- Keeps a plastic contact insert seated in the connector shell of a motor spindle.
- Datum: the insert's outer face, which is 12.3 mm across. The shell has an M13x0.5 inside thread from 0.8 mm below this face to 3 mm above it. The cord's plug needs the space beyond.
- Three live pins, 1.5 mm thick on a 6 mm circle, and a central air tube stand 6.5 mm out of the insert. The ring mustn't come near them, and its driver has to reach past them.
- Air at 3 bar acts on the insert's 11 mm seal and pushes it outward.
- The ring is taken out whenever the spindle's bearings are renewed.
- Indoor machine use, with some coolant when the plug is off. 3,000 a year.

The air pushes the insert out with 0.3 MPa x 95 mm² = 29 N, so a small threaded ring is ample. It bears on the insert from 10.5 to 12.3 mm diameter. That is 32 mm², and the plastic sees 0.9 MPa.

The 10.5 mm bore leaves 1.5 mm between the ring and the live pins. At 3 mm long, the ring ends level with the shell's thread and stays out of the plug's way.

A slot 1.5 mm wide and 0.8 mm deep runs across the outer face. A forked driver fits it from either side of the pins, so the ring can be undone for service. Threadlocker keeps it from working loose in between.

I turn it from free-cutting brass bar, which takes the fine thread cleanly, and nickel plate it. Chamfers of 0.3 mm at both ends help the thread start.

The part in FreeCAD (millimetres):

```python
"""Insert ring."""

import FreeCAD as App
import Part
from FreeCAD import Vector

BODY_D = 30
SLOT_W, SLOT_DEPTH = 1.5, 0.8  # for a forked driver, which passes the pins and the air tube
RING_D = 13
RING_BORE, RING_L = 10.5, 3
RING_CHAMFER = 0.3

retainer = Part.makeCylinder(RING_D / 2, RING_L)
rims = [e for e in retainer.Edges if isinstance(e.Curve, Part.Circle)]
retainer = retainer.makeChamfer(RING_CHAMFER, rims)
retainer = retainer.cut(Part.makeCylinder(RING_BORE / 2, RING_L + 2, Vector(0, 0, -1)))

driver_slot = Part.makeBox(BODY_D, SLOT_W, 2 * SLOT_DEPTH,
                           Vector(-BODY_D / 2, -SLOT_W / 2, RING_L - SLOT_DEPTH))
retainer = retainer.cut(driver_slot)

result = retainer
Part.show(result)
```
